Each of a gripper's three base jaws carries a finger 8 mm outward and back in a T-slot, 40 × 18 mm at the foot and 20 mm wide above. Measured from the gripper's centre and the slot's floor, with the jaw closed, fingers bolt on at height 32 with M8 screws and 12 mm sleeves at 40, 58 and 76, and a fixed lid reaches out to 31 with its underside at 29; the drive is a T-hook, its head 19.4 wide and 7.9 thick on a 7 mm stem, leaning inward 8 in 19 as it rises, whose outer face meets the floor at 35. The hook pulls with 8,760 N, a finger puts 330 N m on the top, and a steel trip 13 long and 7.75 wide must slide 11 mm in the underside from the outer end at 86, on an M3 screw against a spring; 1,200 jaws a year.

The foot slides and takes the hook, while the top holds threads, so one piece needs a hard end and a tough end. 16MnCr5 allows that: it is milled from flat bar, case-hardened on the foot only, then ground on guide and hook faces. The M8 threads end 13 mm below the top, above the foot, in the tough neck.

The foot has 0.06 mm of play in its slot and the neck 0.2 mm, so the foot alone guides. The sloping T-recess has lips 8 mm thick and R1.5 roots. Two round-ended 6 mm grooves keep the neck's corners from ending on those roots, where stress is highest.

Under the lid the neck steps down to a tongue 28.7 mm high that starts 23.3 mm from the centre. With the jaw open it still reaches within 0.3 mm of the lid's edge and closes the slot. A nylon-tipped screw from the side brakes the trip's adjusting screw.

The part in build123d (millimetres):

```python
"""Base jaw."""

import math
from build123d import *

PITCH = {3: 0.5, 4: 0.7, 5: 0.8, 6: 1, 8: 1.25, 10: 1.5}
TAP_DRILL = {3: 2.5, 4: 3.3, 5: 4.2, 6: 5, 8: 6.8, 10: 8.5}
DRILL_POINT, HSS_POINT = 140, 118
CHAMFER, SMALL_CHAMFER = 0.5, 0.3
JAW_STROKE = 8
PISTON_STROKE = 19
SLOPE = math.degrees(math.atan(JAW_STROKE / PISTON_STROKE))
BODY_H = 127
END_FLAT = 86
NECK_W, FOOT_W, FOOT_H, GUIDE_Z = 20, 40, 18, 96
GUIDE_PLAY, NECK_PLAY = 0.06, 0.2  # the foot alone guides; any jaw fits any slot
NECK_ROOT_R = 0.5
FOOT_CHAMFER = 1.3
COVER_LONG = 31
COVER_PROUD = 0.5
COVER_T = 2.5
COVER_GAP = 0.3
COVER_Z = BODY_H + COVER_PROUD - COVER_T
JAW_PROUD = 1  # the fingers pass 0.5 over the top cover
JAW_H = BODY_H + JAW_PROUD - GUIDE_Z
FINGER_X, FINGER_PITCH, FINGER_THREAD = 40, 18, 8
FINGER_SEAT_D, FINGER_SEAT_DEPTH = 12, 3  # 12 H7, for the fingers' centring sleeves
FINGER_THREAD_DEPTH, POCKET_R = 13, 0.5  # the threads lie in the neck, which is left tough
JAW_LEAD = 3.5  # leads the foot in, and clears the next jaw
FINGER_XS = [FINGER_X + k * FINGER_PITCH for k in range(3)]
DIMPLE_D, DIMPLE_SPACING, DIMPLE_DEPTH = 3.5, 14, 0.8
STEP_X, STEP_Z = COVER_LONG + 2 * COVER_GAP, COVER_Z - COVER_GAP - GUIDE_Z
TONGUE_X = COVER_LONG + COVER_GAP - JAW_STROKE  # the tongue still reaches the cover when the jaw is open
HOOK_X = 35  # where the sloping face that the hook pushes to open the jaw meets the sole
HOOK_W, HOOK_T, STEM_W, LIP_T = 19.4, 8, 7, 8
HOOK_ROOT_R = 1.5
UNDERCUT_W, LIP_GAP = HOOK_W + 2 * HOOK_ROOT_R, STEM_W + 2 * HOOK_ROOT_R
RELIEF_D, RELIEF_X, RELIEF_Y, RELIEF_DIP = 6, 35, 10.5, 0.3  # two round-ended grooves keep the corners of the jaw's neck off the roots of its T-recess
RELIEF_Z = FOOT_H - RELIEF_DIP + RELIEF_D / 2
CAM_SLOT_W, CAM_SLOT_Z, CAM_SCREW_Z, CAM_MOUTH_W, CAM_MOUTH_H = 8, 5, 6, 11, 0.7
CAM_SLOT_X = 56.5
CAM_POCKET_X = 61.5
CAM_THREAD_DEPTH = 16
LOCK_X = 54
LOCK_CB_D = 4
LOCK_CB_DEPTH = 11
LOCK_THREAD_DEPTH = 19
LOW = (Align.CENTER, Align.CENTER, Align.MIN)


def turned(angle):
    return Rot(0, 0, angle)


def facing(angle, x, y=0, z=0):
    """A place on an upright face that looks toward angle: its z points outward, its y up."""
    return turned(angle) * Plane((x, y, z), x_dir=(0, 1, 0), z_dir=(1, 0, 0)).location


def hook_plane(sole_z=0):
    """The sloping face between hook and jaw: x across, y down the slope, z toward the centre line."""
    return Plane((HOOK_X, 0, sole_z), x_dir=(0, 1, 0), z_dir=(-math.cos(math.radians(SLOPE)), 0, -math.sin(math.radians(SLOPE))))


def drill_depth(thread, depth):
    """Full depth of the tap drill under a blind thread."""
    return depth + 3 * PITCH[thread] if thread > 6 else depth + 2


def point_height(d, angle=DRILL_POINT):
    return d / 2 / math.tan(math.radians(angle / 2))


def hole(*steps, mouth=0, point=DRILL_POINT):
    """Cutter for a hole down from z = 0: steps of (diameter, depth), a chamfered mouth and the drill's point."""
    outline, top = [(0, 0), (steps[0][0] / 2 + mouth, 0)], mouth
    for d, depth in steps:
        outline += [(d / 2, -top), (d / 2, -depth)]
        top = depth
    outline.append((0, -top - (point_height(steps[-1][0], point) if point else 0)))
    return revolved(list(dict.fromkeys(outline)))


def tapped(thread, depth, point=DRILL_POINT):
    return hole((thread, depth), (TAP_DRILL[thread], drill_depth(thread, depth)), point=point)


def revolved(outline):
    """A solid of revolution about z from (radius, z) corners."""
    return Solid.revolve(Face(Wire.make_polygon([(r, 0, z) for r, z in outline])), 360, Axis.Z)


def cut(cutter, places):
    add([place * cutter for place in places], mode=Mode.SUBTRACT)


def corners(sketch, *points):
    """The corners of a sketch that lie at these points, or at their mirror images in its y axis."""
    return [v for v in sketch.sketch_local.vertices() if any(abs(abs(v.X) - x) + abs(v.Y - y) < 1e-6 for x, y in points)]


def hook_groove(width, height):
    """Cutter along y that stands on z = 0, with rounded corners."""
    with BuildPart() as cutter:
        with BuildSketch(Plane.XZ):
            RectangleRounded(width, height, HOOK_ROOT_R, align=(Align.CENTER, Align.MIN))
        extrude(amount=2 * JAW_H, both=True)
    return cutter.part


neck, foot, foot_h = NECK_W - NECK_PLAY, FOOT_W - GUIDE_PLAY, FOOT_H - GUIDE_PLAY
with BuildPart() as jaw:
    with BuildSketch(Plane.YZ) as section:
        Rectangle(foot, foot_h, align=(Align.CENTER, Align.MIN))
        Rectangle(neck, JAW_H, align=(Align.CENTER, Align.MIN))
        chamfer(corners(section, (foot / 2, 0)), CHAMFER)
        chamfer(corners(section, (foot / 2, foot_h)), FOOT_CHAMFER)
        fillet(corners(section, (neck / 2, foot_h)), NECK_ROOT_R)
    extrude(amount=END_FLAT)

    # The neck ends in a tongue that slides under the top cover
    with Locations((0, 0, STEP_Z)):
        Box(2 * STEP_X, FOOT_W, JAW_H, align=LOW, mode=Mode.SUBTRACT)
    fillet([e for e in jaw.edges().filter_by(Axis.Y) if (e.center() - Vector(STEP_X, 0, STEP_Z)).length < 1e-6], NECK_ROOT_R)
    with Locations((0, 0, foot_h)):
        Box(2 * TONGUE_X, FOOT_W, JAW_H, align=LOW, mode=Mode.SUBTRACT)

    # Sloping inner end with the T-recess for the hook
    cut(hook_groove(UNDERCUT_W, HOOK_T), [hook_plane().location])
    with Locations(hook_plane()):
        Box(LIP_GAP, 4 * JAW_H, HOOK_T + LIP_T, align=LOW, mode=Mode.SUBTRACT)
    split(bisect_by=hook_plane().offset(HOOK_T + LIP_T), keep=Keep.BOTTOM)
    with Locations([hook_plane().location * Location((s * foot / 2, 0, HOOK_T + LIP_T), (0, 45, 0)) for s in (-1, 1)]):
        Box(JAW_LEAD * math.sqrt(2), 4 * JAW_H, JAW_LEAD * math.sqrt(2), mode=Mode.SUBTRACT)
    with BuildSketch(Plane.XZ, mode=Mode.PRIVATE) as relief:
        SlotCenterToCenter(2 * RELIEF_X, RELIEF_D)
        split(bisect_by=Plane.XZ)
    groove = revolve(relief.sketch, Axis.X, mode=Mode.PRIVATE)
    cut(groove, [Pos(0, s * RELIEF_Y, RELIEF_Z) * Rot(-s * 90, 0, 0) for s in (-1, 1)])

    cut(hole((FINGER_SEAT_D, FINGER_SEAT_DEPTH), (FINGER_THREAD, FINGER_THREAD_DEPTH), (TAP_DRILL[FINGER_THREAD], drill_depth(FINGER_THREAD, FINGER_THREAD_DEPTH)), mouth=SMALL_CHAMFER),
        [Pos(x, 0, JAW_H) for x in FINGER_XS])
    floors = jaw.edges().filter_by(GeomType.CIRCLE).filter_by_position(Axis.Z, JAW_H - FINGER_SEAT_DEPTH, JAW_H - FINGER_SEAT_DEPTH)
    fillet([e for e in floors if abs(2 * e.radius - FINGER_SEAT_D) < 1e-6], POCKET_R)

    # Pocket for the switch cam, with its adjusting and locking threads
    bore = Solid.make_cylinder(CAM_SLOT_W / 2, END_FLAT)
    cut(bore.fillet(POCKET_R, bore.edges().group_by(Axis.Z)[0]), [facing(0, CAM_SLOT_X, 0, CAM_SLOT_Z)])
    for width, height in ((CAM_SLOT_W, CAM_SLOT_Z), (CAM_MOUTH_W, CAM_MOUTH_H)):
        with BuildSketch():
            with Locations((END_FLAT, 0)):
                SlotCenterToCenter(2 * (END_FLAT - CAM_POCKET_X), width)
        extrude(amount=height, mode=Mode.SUBTRACT)
    ledge = jaw.edges().filter_by_position(Axis.Z, CAM_MOUTH_H, CAM_MOUTH_H).filter_by_position(Axis.X, CAM_SLOT_X - CAM_MOUTH_W, END_FLAT - 1)
    fillet([e for e in ledge if abs((e @ 0).Y) > CAM_SLOT_W / 2 + POCKET_R], POCKET_R)
    cut(tapped(3, CAM_THREAD_DEPTH, HSS_POINT), [facing(0, CAM_SLOT_X, 0, CAM_SCREW_Z)])
    cut(hole((LOCK_CB_D, LOCK_CB_DEPTH), (3, LOCK_THREAD_DEPTH), (TAP_DRILL[3], FOOT_W / 2), point=0), [facing(90, FOOT_W / 2, -LOCK_X, CAM_SCREW_Z)])
    cut(hole((DIMPLE_D, DIMPLE_DEPTH), point=HSS_POINT), [facing(0, END_FLAT, s * DIMPLE_SPACING / 2, CAM_SLOT_Z) for s in (-1, 1)])

result = jaw.part
```
